- Cast into the tip of an epoxy plug, this part pulls the plug onto a stud and locks the nut already there.
- Datum: the plug's tip face, z = 0, into the plug.
- Stud: M12 x 1.75, end at z = 30.5.
- Nut: 18 mm across flats, rear face at z = 15.3. The part must stop on it.
- Under the nut: a washer 30 mm across and a spring washer 29 mm across, up to z = 4.5. The copper lug's face is at z = -1.5 and must not be touched.
- Epoxy cone round it: 46 mm across at z = 0 and widening.
- Round that cone: a live rubber screen that ends at z = 8.5. Behind its end, the part faces an earthed screen 71 mm across.
- An earthed brass head lies in the same epoxy from z = 51. Keep at least 8 mm of epoxy between them.
- 13.9 kV, so there must be no sharp edges toward earth.
- Tightening torque: 35 N m, taken from the epoxy. 30,000 a year.

Free-cutting brass C360 turns and taps quickly, and the whole part is cut from round bar.

The open end is a cup, 34 mm outside, with a 31.5 mm pocket that clears the washers by 0.75 mm a side. It surrounds the nut, so the air there is screened. The pocket's floor is at z = 15.3 and seats on the nut.

The M12 thread runs 20 mm from that floor, and 15 mm of stud enters it. The flat-bottomed 10.2 mm drilling goes 3 mm deeper for the tap and stops 2.7 mm short of the closed end.

A smooth cup would have only the epoxy's bond to take the torque, so it has a straight knurl of 0.8 mm pitch. Its 0.4 mm grooves leave 0.85 mm of the cup's wall, and are cut before the pocket is bored. They run from the rim to z = 6 and no further: there the live rubber screen shields its crests and the square rim, but past z = 8.5 the crests would face earth. Over those 6 mm, 35 N m shears the epoxy by only 35,000/(π × 17² × 2 × 6) = 3.2 MPa. Behind the cup, a 23 mm waist and a 25 mm bulb anchor it against pull.

It ends at z = 41 with a 7 mm radius, which eases the field and leaves 10 mm of epoxy to the earthed head.

CAD program (OpenSCAD, mm):

```openscad
// Threaded insert. Tapped M12. It seats on the nut and locks it; its cup screens the nut and stays clear of the palm.
// The plug's tip face is drawn at z = 5.5 (PLUG_TIP_X), so take 5.5 off a z here to get the brief's.

$fn = 96;

CONTACT_PROUD = 1.5;
PALM_T = 14;
CONTACT_X = -10;
SEAT_X = CONTACT_X + PALM_T;  // the face under the washer
PLUG_TIP_X = SEAT_X + CONTACT_PROUD;
REAR_D = 12;
WASHER_T = 2.5;
NUT_H = 10.8;
SPRING_H = 3.5;
NUT_X = SEAT_X + WASHER_T + SPRING_H;
INSERT_D = 34;
INSERT_L = 41;
INSERT_CUP_L = 19;
INSERT_TAIL_D = 25;
KNURL_PITCH = 0.8;
KNURL_L = 6;  // from the rim; the live rubber screen that shields it ends 8.5 from there
POCKET_D = 31.5;
POCKET_X = NUT_X + NUT_H;
TAP_L = 20;
DRILL_D = 10.2;
DRILL_L = 23;
SINK_D = 12.5;
eps = 0.01;

function unit(v) = v / norm(v);

// The arc of radius r that rounds corner b between its neighbours a and c.
function rounded(a, b, c, r) =
    let (
        u = unit(a - b),
        v = unit(c - b),
        half = acos(u * v) / 2,
        centre = b + unit(u + v) * r / sin(half),
        from = b + u * r / tan(half) - centre,
        to = b + v * r / tan(half) - centre,
        start = atan2(from.y, from.x),
        sweep = (atan2(to.y, to.x) - start + 540) % 360 - 180,
        steps = ceil($fn * abs(sweep) / 360)
    )
    [for (i = [0 : steps]) centre + r * [cos(start + sweep * i / steps), sin(start + sweep * i / steps)]];

function point(c) = [c[0], c[1]];

// A closed outline through corners [u, v], or [u, v, radius] where it is rounded.
module profile(corners) {
    n = len(corners);
    polygon([
        for (i = [0 : n - 1])
            let (c = corners[i])
            each len(c) == 3
                ? rounded(point(corners[(i + n - 1) % n]), point(c), point(corners[(i + 1) % n]), c[2])
                : [c]
    ]);
}

// From the round end of the threaded insert to its rim: a bulb and a waist that anchor it, and the cup, before it is knurled.
function insert_outline() =
    let (
        cup = INSERT_D / 2,
        tail = INSERT_TAIL_D / 2,
        step = PLUG_TIP_X + INSERT_CUP_L,
        end = PLUG_TIP_X + INSERT_L
    )
    [[0, end], [tail, end, 7], [tail, end - 9, 5], [tail - 1, step + 5, 3], [cup, step, 4], [cup, PLUG_TIP_X]];

module insert_skin() {
    rotate_extrude()
        profile(concat(insert_outline(), [[0, PLUG_TIP_X]]));
}

// What the straight knurl, with its 90 degree grooves, cuts from the cup.
module knurl() {
    teeth = round(PI * INSERT_D / KNURL_PITCH);
    crest = INSERT_D / 2 + eps;
    translate([0, 0, PLUG_TIP_X - eps])
        linear_extrude(height = KNURL_L + eps)
            difference() {
                circle(d = INSERT_D + 2);
                polygon([
                    for (i = [0 : 2 * teeth - 1])
                        (crest - (i % 2) * KNURL_PITCH / 2) * [cos(180 * i / teeth), sin(180 * i / teeth)]
                ]);
            }
}

module insert() {
    difference() {
        insert_skin();
        knurl();
        translate([0, 0, PLUG_TIP_X - eps])
            cylinder(d = POCKET_D, h = POCKET_X - PLUG_TIP_X + eps);
        translate([0, 0, POCKET_X - eps]) {
            cylinder(d = REAR_D, h = TAP_L + eps);
            cylinder(r1 = SINK_D / 2 + eps, r2 = 0, h = SINK_D / 2 + eps);
            cylinder(d = DRILL_D, h = DRILL_L + eps);
        }
    }
}

insert();
```
